Inside a robot's low base, a thin plastic cover and its hatch lid need support above the steel floor plate.

What is fixed:

- The floor plate's upper face and the cover's underside are parallel, 127 mm apart.
- Both have 5.5 mm holes in line. Screws come from below through 4 mm of steel, and from above through 3 mm of cover, or 6 mm where the lid lies on it.
- The lid is taken off often, to reach the battery.
- A person may lean on the cover with a hand: allow 200 N on one support.
- Boards and leads stand around it, so it should be slim; 20 mm across is free.

The robot has six of these places, which makes 600 a year. It is used indoors, with occasional damp.

The job is to keep two faces 127 mm apart and to give screws a durable thread. A round bar of 6061, sawn to length and tapped M5 at both ends, does that with no other shaping, and doesn't rust.

A diameter of 12 mm leaves 3.5 mm of wall around the thread and a shoulder wide enough for the plastic cover to rest on. Under 200 N the bar has 200 / 93 = 2.1 MPa beside the thread, so strength doesn't set its size.

The threads are 12.5 mm deep. An M5 x 16 through lid and cover goes 10 mm in, and an M5 x 12 from below goes 8 mm in. Neither reaches the bottom, and the upper thread is long enough for a lid that is opened often. Both ends are alike, so the bar can't be fitted the wrong way up.

The model, in FreeCAD:

```python
"""Pillar."""

import FreeCAD as App
import Part
from FreeCAD import Vector

PITCH = {2: 0.4, 2.5: 0.45, 3: 0.5, 4: 0.7, 5: 0.8, 6: 1, 8: 1.25}
CHASSIS_Z = 42
SHELL_Z = (32, 172)
SHELL_WALL = 3
PILLAR_D = 12


def polygon(points):
    return Face_from_points(points)


def Face_from_points(points):
    return Part.Face(Part.makePolygon([Vector(x, 0, z) for x, z in points + points[:1]]))


def drill(shape, places, d, depth, blind=False):
    """Holes down each place's -z: plain, or with the drill's point."""
    profile = polygon([(0, 0), (d / 2, 0), (d / 2, -depth), (0, -depth - 0.18 * d * blind)])
    cutter = profile.revolve(Vector(0, 0, 0), Vector(0, 0, 1), 360)
    return shape.cut([cutter.transformed(place.toMatrix()) for place in places])


def tap(shape, places, m, depth):
    """Blind threads of that full depth; the drill goes three pitches further."""
    shape = drill(shape, places, m - PITCH[m], depth + 3 * PITCH[m], blind=True)
    return drill(shape, places, m, depth)


PILLAR_L = SHELL_Z[1] - SHELL_WALL - CHASSIS_Z
d = PILLAR_D
length = PILLAR_L
m = 5

post = Part.makeCylinder(d / 2, length)
top = App.Placement(Vector(0, 0, length), App.Rotation())
bottom = App.Placement(Vector(0, 0, 0), App.Rotation(Vector(1, 0, 0), 180))
post = tap(post, [top, bottom], m, 2.5 * m)

result = post
Part.show(result)
```
